- Closes the rear of a cleanroom robot's base and carries its outside connections. 3,000 a year.
- Places are (x, z) in mm, from the base's centre line and the table.
- Base: rear face 134.9 wide, z 1.5 to 165. M4 threads at x ±62.7, z 20, 80 and 140, in bare pads 1.4 proud; a foam seal lies between.
- Outside: M25 sockets (±28, 34); tube unions M12 (12, 72) and (38, 72), M10 (25, 98), M16 (38, 138); 15-pin D-sub (-30, 70), rear shell 27.5 x 10.7, M3 jack screws 33.3 apart.
- Inside: a circuit board on four pressed-in standoffs, 4.2 mm, x -31 and -1, z 89 and 147; a plug panel on M4 studs (±50, 26) and (±50, 58); earth studs M4 (±6, 14) and (±22, 12).
- It must earth the base.

Everything on this plate is either clamped by a nut, pressed in or screwed in, so a flat sheet does the job. I take 2 mm steel DC01, laser cut: steel holds pressed-in studs and standoffs, and 2 mm gives the D-sub's M3 jack screws four turns of thread without nuts.

The outline is 134 x 161.5 mm with 3 mm corners, which stays just inside the base's rear face. Six 4.5 mm holes take the M4 screws. They pull the plate onto the bare pads, so the pads and not the screws' torque set the seal's squeeze.

The holes for sockets and unions are 0.4 mm over their threads. The D-sub's window is 28.2 x 11.4, or 0.35 mm clear of its shell on each side.

The sheet is tumbled to take off the burrs, then zinc plated and left unpainted, because the earth path to the base runs through its contact with the pads.

The part in FreeCAD (millimetres):

```python
"""Connector plate. z = 0 is its outer face, and z runs inward; y is the height above the table, which the brief calls z.

Seen from outside, x runs to the left.
"""

import FreeCAD as App
import Part
from FreeCAD import Vector

CLEAR = {3: 3.4, 4: 4.5, 5: 5.5, 8: 9}
STUD_D = 4


def both_sides(*places):
    return [(x, side * y) for x, y in places for side in (1, -1)]


def shifted(places, centre):
    return [(centre[0] + x, centre[1] + y) for x, y in places]


BEAD_X = 62.7
BEAD_HEIGHTS = (20, 80, 140)
PLATE_SCREWS = [(x, z) for x in (-BEAD_X, BEAD_X) for z in BEAD_HEIGHTS]
SHEET_T = 2
PLATE_HALF, PLATE_Z0, PLATE_Z1, PLATE_CORNER = 67, 2.5, 164, 3
POWER_AT, SIGNAL_AT, PLATE_DSUB_AT = (-28, 34), (28, 34), (-30, 70)
PLATE_AIR_6, PLATE_AIR_4, EXHAUST_AT = [(12, 72), (38, 72)], (25, 98), (38, 138)
SENSOR_BOARD_AT, EARTH_STUDS = (-25, 118), [(-6, 14), (6, 14), (-22, 12), (22, 12)]
RECEPTACLE_THREAD = 25
UNION_THREAD = {4: 10, 6: 12, 8: 16}  # by the tube
DSUB_CUT = (28.2, 11.4)
DSUB_PITCH = 33.3
PANEL_PLAY = 0.4
PLUG_POSTS = [(x, z) for x in (-50, 50) for z in (26, 58)]
SENSOR_BOARD_HOLES = both_sides((-6, 29), (24, 29))
STANDOFF_D = 4.2


def rounds(places, d, z0, z1):
    return [Part.makeCylinder(d / 2, z1 - z0, Vector(x, y, z0)) for x, y in places]


def holes(shape, places, d, z0, z1):
    return shape.cut(rounds(places, d, z0, z1))


def rounded_box(centre, width, height, corner):
    box = Part.makeBox(width, height, SHEET_T, Vector(centre[0] - width / 2, centre[1] - height / 2, 0))
    upright = [e for e in box.Edges if abs(e.Vertexes[0].Z - e.Vertexes[-1].Z) > SHEET_T / 2]
    return box.makeFillet(corner, upright)


PLATE_ROUNDS = [(POWER_AT, RECEPTACLE_THREAD), (SIGNAL_AT, RECEPTACLE_THREAD), (PLATE_AIR_4, UNION_THREAD[4]), (EXHAUST_AT, UNION_THREAD[8]), *[(at, UNION_THREAD[6]) for at in PLATE_AIR_6]]
DSUB_SCREWS = [(-DSUB_PITCH / 2, 0), (DSUB_PITCH / 2, 0)]


def plate_outline():
    outline = rounded_box((0, (PLATE_Z0 + PLATE_Z1) / 2), 2 * PLATE_HALF, PLATE_Z1 - PLATE_Z0, PLATE_CORNER)
    return holes(outline, PLATE_SCREWS, CLEAR[4], 0, SHEET_T)


def connector_plate_blank():
    blank = plate_outline()
    for at, thread in PLATE_ROUNDS:
        blank = holes(blank, [at], thread + PANEL_PLAY, 0, SHEET_T)
    return blank.cut(rounded_box(PLATE_DSUB_AT, *DSUB_CUT, 2))


plate = connector_plate_blank()
plate = holes(plate, shifted(DSUB_SCREWS, PLATE_DSUB_AT), 3, 0, SHEET_T)
plate = holes(plate, shifted(SENSOR_BOARD_HOLES, SENSOR_BOARD_AT), STANDOFF_D, 0, SHEET_T)
plate = holes(plate, EARTH_STUDS + PLUG_POSTS, STUD_D, 0, SHEET_T)

result = plate
Part.show(result)
```
